- End plate of a battery drawer, which holds four 30 kg blocks, 215 mm tall, from sliding off. One at each end; 100 a year.
- It stands on the tray's floor and is welded between two folded sides, 360 mm apart inside, with 5 mm inside bend radius.
- Far end: two locating pins with 12 mm necks, 125 mm to each side of the middle and 40 mm above the floor.
- Near end: a pull handle of 12 mm rod at those same two points, and a fuse holder. The holder has a 124 x 40 mm foot, centred 166 mm above the floor, and two M4 screws 110 mm apart.
- Pulling the drawer takes about 350 N.
- The drawer passes under an edge 246 mm above the floor.

Pins and handle share their two points, so one plate can serve both ends. It carries every hole, and the far end leaves the fuse holder's two unused. That saves a second drawing and any chance of a mix-up at the welding bench.

The plate is 359.6 mm wide, 0.4 mm less than the tray, so it drops in without forcing. Its R5 corners follow the inside bends. At 200 mm it holds the blocks over nearly their full height, backs the whole foot of the fuse holder with 14 mm to spare, and passes 46 mm below the edge.

The two lower holes are 12.4 mm, a welding fit on the 12 mm necks and rod. The fuse screws go into M4 threads in the plate, so no nuts are needed behind it, where the batteries stand.

It is 5 mm S235, laser-cut, tapped, welded in and painted with the tray.

CAD program (build123d, mm):

```python
"""Tray end. The far one takes the guide pins, the near one the handle and the main fuse.

It is drawn flat, and y runs up from the tray's floor. Heights named ..._H count from the top of the rails
under the cart, where the floor is at CELL_H. Most sizes of other pieces are here only because TAPS lists their threads too.
"""

import math
from build123d import *

AXLE_X, AXLE_H = 470, 125
HATCH = 120
HATCH_H = 320
HATCH_PITCH = 100
STOP_H = 300
SERVICE_U, SERVICE_H, SERVICE_W, SERVICE_TALL = 166, 300, 200, 160
SERVICE_PITCH = (SERVICE_W - HATCH + HATCH_PITCH, SERVICE_TALL - HATCH + HATCH_PITCH)
POWER_H = 120
WELD_FIT = 0.4  # of a piece in the opening that it is welded into
BAND_REACH = {15: 15.5, 22: 19}
MOTOR_BUNDLE, BUNDLE_Y = 15, (-160, -30, 120)
RECEIVER_Y, JUNCTION_U, CASE_H, CASE_PITCH = -100, -275, 215, 96
KEEPER_PITCH = 66
KEEPER_H = 66
MODULE = 4
GEAR_TEETH = 35
PINION_TEETH = 25
MESH_ANGLE = 30
CENTRES = MODULE * (GEAR_TEETH + PINION_TEETH) / 2
SHAFT_X = AXLE_X + CENTRES * math.cos(math.radians(MESH_ANGLE))
SHAFT_H = AXLE_H + CENTRES * math.sin(math.radians(MESH_ANGLE))
UNIT_PITCH = 102
OPENING_H = 75
BATTERY_DOOR_H = 208
BATTERY_DOOR_PITCH = (490, 125)
TRAY_RAIL_T = 6
SLIDE_T = 8
TRAY_T = 5
TRAY_W = 370
TRAY_END_TALL = 200
TRAY_H = OPENING_H + TRAY_RAIL_T + SLIDE_T
CELL_H = TRAY_H + TRAY_T
GUIDE_X = 125
GUIDE_H = CELL_H + 40
GUIDE_NECK = 12
THERMAL_Y = 90
FUSE_H = 260
FUSE_FOOT = (124, 40)
BOX_H = 230
GEAR_ON_BACK = {  # middle (u, height), foot, body
    "controller": ((-95, 190), (150, 110), (122, 104, 46)),
    "fuses": ((-134, 303), (86, 44), (58, 40, 20)),
    "contactor": ((-42, 300), (74, 50), (46, 46, 56)),
    "converter": ((45, 305), (86, 60), (58, 58, 28)),
    "safety": ((135, 292), (86, 64), (58, 62, 45))}
HOOD_U = 312
SENSOR_H = 218
SENSOR_PITCH = 48
BRACKET_BOLT_U = 403
BRACKET_BOLT_H = (172, 285)


def grid(dx, dy, x=0, y=0):
    return [(x + i * dx / 2, y + j * dy / 2) for i in (-1, 1) for j in (-1, 1)]


def pair(dx, x=0, y=0):
    return [(x - dx / 2, y), (x + dx / 2, y)]


def foot_holes(long, wide):
    """Screw holes in the foot of an electrical unit, from its middle."""
    return grid(long - 14, wide - 20) if wide > 80 else pair(long - 14)


def sized(d, points):
    return [(x, y, d) for x, y in points]


AXLES = pair(2 * AXLE_X, 0, AXLE_H)
KEEPER_BOLTS = [bolt for x, _ in AXLES for bolt in pair(KEEPER_PITCH, x, KEEPER_H)]
BATTERY_DOOR_SCREWS = [screw for k in (-1, 0, 1) for screw in pair(BATTERY_DOOR_PITCH[0], 0, k * BATTERY_DOOR_PITCH[1])]
FUSE_SCREWS = [(x, FUSE_H - CELL_H) for x, _ in foot_holes(*FUSE_FOOT)]
UNIT_BOLTS = grid(UNIT_PITCH, UNIT_PITCH, SHAFT_X, SHAFT_H)
SENSOR_SCREWS = [(HOOD_U + s * SENSOR_PITCH / 2, SENSOR_H) for s in (-1, 1)]
BRACKET_BOLTS = [(BRACKET_BOLT_U, h) for h in BRACKET_BOLT_H]
BACK_SCREWS = [(u + a, h - BOX_H + b) for (u, h), foot, _ in GEAR_ON_BACK.values() for a, b in foot_holes(*foot)]
END_TAPS = sized(5, SENSOR_SCREWS) + sized(8, BRACKET_BOLTS)
TAPS = {  # holes tapped right through flat pieces: x, y, thread
    "Side wall": sized(5, grid(HATCH_PITCH, HATCH_PITCH, 0, HATCH_H)),
    "Battery wall": sized(5, [(x, BATTERY_DOOR_H + v) for x, v in BATTERY_DOOR_SCREWS]),
    "Front wall": END_TAPS,
    "Rear wall": END_TAPS + sized(5, grid(HATCH_PITCH, HATCH_PITCH, 0, STOP_H) + grid(*SERVICE_PITCH, SERVICE_U, SERVICE_H) + pair(CASE_PITCH, JUNCTION_U, CASE_H)),
    **dict.fromkeys(("Long beam", "Battery beam"), sized(10, KEEPER_BOLTS) + sized(14, UNIT_BOLTS)),
    "Cross beam": sized(5, pair(CASE_PITCH, RECEIVER_Y, CASE_H) + [(y, POWER_H + BAND_REACH[MOTOR_BUNDLE]) for y in BUNDLE_Y]),
    "Tray end": sized(4, FUSE_SCREWS),
    "Clamp bar": sized(4, [(0, THERMAL_Y)]),
    "Shield boss": sized(8, [(0, 0)]),
    "Backplate": sized(4, BACK_SCREWS)}
FROM_FOOT = (Align.CENTER, Align.MIN)


def holes(rows):
    """Round holes from rows of x, y and diameter."""
    with BuildSketch() as sketch:
        for x, y, d in rows:
            with Locations((x, y)):
                Circle(d / 2)
    return sketch.sketch


GUIDES = pair(2 * GUIDE_X, 0, GUIDE_H - CELL_H)

with BuildPart() as end:
    with BuildSketch():
        RectangleRounded(TRAY_W - 2 * TRAY_T - WELD_FIT, TRAY_END_TALL, TRAY_T, align=FROM_FOOT)
        add(holes(sized(GUIDE_NECK + WELD_FIT, GUIDES) + TAPS["Tray end"]), mode=Mode.SUBTRACT)
    extrude(amount=TRAY_T)

result = end.part
```
